We need the fixed pivot for a robot's sprung wheel arm. Take as datum the corner where the chassis wall's outer face (x = 0) meets the base plate's top (z = 0), with y = 0 on the pivot.

The pivot axis runs along x at z = -9. A shoulder screw, 12 x 40 mm with an M10 thread 16 mm long, passes through the arm. The arm's bushes take up x = 64 to 89 with their flanges, and need 0.1 mm of play at each end. The wall has M6 clearance holes at z = 23 and 37. The base plate, 5 mm thick, ends at x = 24 and has M6 clearance holes at x = 14, y = ±8. At full torque the arm pulls with about 310 N across the pivot. The tyre's middle runs at x = 114, 37.5 mm outside the arm's, and takes 267 N of traction and 263 N of load there, so the arm also tips the pivot with about 14 Nm. Stay at least 25 mm off the floor, which is at z = -49. One shape should serve both sides of the robot. 300 a year.

The pivot lies below the base plate's top and well outside its edge, so the block sits on the plate and drops a leg past it. The leg starts at x = 25, 1 mm clear of the plate, and goes down to z = -20, which leaves 29 mm to the floor.

The 310 N hang 12.6 mm beyond the block's end, and the tyre's 14 Nm come on top. A thread alone would bend, so the screw's shoulder stands 14.8 mm deep in a fitted 12 mm bore, and the M10 thread behind it only clamps. About the middle of the seat that makes 310 N x 20 mm + 14 Nm = 20 Nm, so the bore sees roughly 48 MPa at its mouth, still easy for 6061-T6, which yields at about 275 MPa. The end face at x = 63.9 places the arm, and the seat's depth sets its play: 40 - 14.8 - 25 = 0.2 mm, or 0.1 mm at each end.

Two M6 threads into the wall and two into the plate hold the block in both directions. It is 30 mm wide and symmetrical about y = 0, so turned round it fits the other side. It is sawn from bar. Milling then cuts seat and pivot thread in one set-up, so they are in line, and the step in a second. Anodising protects it.

The model, in CadQuery:

```python
"""Pivot block. The shoulder of the pivot screw stands in a bore, H7, so that its thread takes no bending."""

import cadquery as cq


def pair(half, middle=0):
    return [middle - half, middle + half]


PITCH = {3: 0.5, 4: 0.7, 5: 0.8, 6: 1, 8: 1.25, 10: 1.5}
BASE_Z = 44
BASE_T = 5
BASE_TOP = BASE_Z + BASE_T
TUNNEL_X = 96
TREAD = 40
TRACK = 420
HUB_Z0 = 6
ARM_X = TRACK / 2 - TREAD / 2 - HUB_Z0
ARM_T = 23
PIVOT_Z = 40
PIN_D = 12
END_PLAY = 0.1
BLOCK_W, BLOCK_H, BLOCK_WALL_Z, BLOCK_BASE_X, BLOCK_BASE_Y = 30, 45, [72, 86], 110, 8  # pivot block and its screws
BLOCK_LEG_X, BLOCK_DROP = 121, 20  # its leg reaches down past the base plate
BLOCK_END = ARM_X - ARM_T - 1 - END_PLAY
PIN_L = 40  # ISO 7379 shoulder
PIN_SEAT = PIN_L - ARM_T - 2 - 2 * END_PLAY


def tap_blind(plane, points, size, deep):
    """Tapped holes to cut, from the points along the plane's normal."""
    thread = cq.Workplane(plane).pushPoints(points).circle(size / 2).extrude(deep)
    core = cq.Workplane(plane).pushPoints(points).circle((size - PITCH[size]) / 2).extrude(deep + 3 * PITCH[size])
    return thread.union(core)


long, leg = BLOCK_END - TUNNEL_X, BLOCK_LEG_X - TUNNEL_X
section = [(0, 0), (leg, 0), (leg, -BLOCK_DROP), (long, -BLOCK_DROP), (long, BLOCK_H), (0, BLOCK_H)]
piece = cq.Workplane("XZ").polyline(section).close().extrude(BLOCK_W / 2, both=True)

pivot = cq.Workplane("YZ", origin=(long, 0, PIVOT_Z - BASE_TOP))
piece = piece.cut(pivot.circle(PIN_D / 2).extrude(-PIN_SEAT))
piece = piece.cut(pivot.circle(10 / 2).extrude(-(long - leg)))

piece = piece.cut(tap_blind("YZ", [(0, z - BASE_TOP) for z in BLOCK_WALL_Z], 6, 15))
piece = piece.cut(tap_blind("XY", [(BLOCK_BASE_X - TUNNEL_X, y) for y in pair(BLOCK_BASE_Y)], 6, 13))

result = piece
```
